Welding current must leave a turning table through two fixed brushes. The table stands on a steel flange, which needs a running surface for them. Heights are from the flange's underside.

- The flange's rim is 355.6 mm in diameter and reaches up to 30 mm. From below it has a step: 323.9 mm in diameter up to a flat face at 10 mm.
- That face can take M5 threads on a 340 mm circle, 20 mm deep.
- Two copper-graphite brushes, 50 mm wide and 25 mm high, are centred at 15 mm. Their faces are radiused to a 376 mm diameter.
- Current: 500 A at 60% duty. The table turns at up to 80°/s.
- An insulating disc lies at height 0 and must not be clamped by the ring. The table's ribs begin at 42 mm.
- Grinding dust and spatter nearby; 5 to 40 °C.
- 60 a year.

The ring has to conduct, run against graphite and be replaceable when worn, so it is a separate piece in C360 brass, turned from hollow bar.

Its section is an L. The upright wall is 10 mm thick and 29 mm high, so a 25 mm brush has about 2 mm to spare at each edge. An inward lip hooks under the flange, centres on its step with 0.1 mm of play, and passes the current through the flat face at 10 mm. That contact is about 148 cm², or 3.4 A/cm² at 500 A.

Inside the wall 0.2 mm is left to the rim, so only the step centres the ring. It ends 0.5 mm above the insulating disc and 0.5 mm below the top of the rim.

Six M5 screws enter from below. Their counterbores are 5.5 mm deep, which sinks the heads away from the disc and leaves 4 mm of brass under them.

The part in build123d (millimetres):

```python
"""Current ring."""

import math
from build123d import *

CLEAR = {4: 4.5, 5: 5.5, 6: 6.6, 8: 9, 10: 11, 12: 13.5, 16: 17.5, 20: 22}
SINK = {5: (10, 5.5), 8: (15, 22), 10: (17.5, 11), 12: (20, 13)}  # counterbores: diameter, depth
FLANGE_T = 30
FLANGE_OD = 356
TRACK_OD, TRACK_LIP_D, TRACK_LIP_T, TRACK_PCD, TRACK_N = 376, 324, 10, 340, 6
DOWN = (Align.CENTER, Align.CENTER, Align.MAX)


def polar(r, degrees):
    return r * math.cos(math.radians(degrees)), r * math.sin(math.radians(degrees))


def circle_of(pcd, count, start=0):
    return [polar(pcd / 2, start + 360 * k / count) for k in range(count)]


TRACK_SCREWS = circle_of(TRACK_PCD, TRACK_N)


def outline(points, plane=Plane.XY):
    """A polygon; a third number rounds its corner."""
    with BuildSketch(plane) as sketch:
        Polygon(*[p[:2] for p in points], align=None)
        for p in points:
            if len(p) > 2:
                fillet(sketch.vertices().sort_by_distance(p[:2])[0], p[2])
    return sketch.sketch


def chamfered(points):
    """A turned section (radius, z); a third number breaks its corner."""
    out = []
    for before, p, after in zip(points[-1:] + points, points, points[1:] + points[:1]):
        steps = [(Vector(q[:2]) - Vector(p[:2])).normalized() * p[2] for q in (before, after)] if len(p) > 2 else [Vector()]
        out += [(p[0] + s.X, p[1] + s.Y) for s in steps]
    return out


def section(points):
    return outline(chamfered(points), Plane.XZ)


def drill(plane, spots, d, depth):
    """Holes into the part that is being built, down from the plane."""
    with Locations(plane), Locations(*spots):
        Cylinder(d / 2, depth, align=DOWN, mode=Mode.SUBTRACT)


def counterbore(plane, spots, d, depth):
    drill(plane, spots, CLEAR[d], depth)
    drill(plane, spots, *SINK[d])


def under(z):
    """The face at z that looks down; its sketch y runs the other way."""
    return Plane((0, 0, z), x_dir=(1, 0, 0), z_dir=(0, 0, -1))


def current_ring_section():
    lip, ri, ro, top = TRACK_LIP_D / 2, FLANGE_OD / 2, TRACK_OD / 2, FLANGE_T - 0.5
    return [(lip, 0.5, 0.5), (ro, 0.5, 0.5), (ro, top, 0.5), (ri, top, 0.8), (ri, TRACK_LIP_T), (lip, TRACK_LIP_T, 0.8)]


with BuildPart() as ring:
    revolve(section(current_ring_section()), Axis.Z)
    counterbore(under(0.5), TRACK_SCREWS, 5, TRACK_LIP_T)

result = ring.part
```
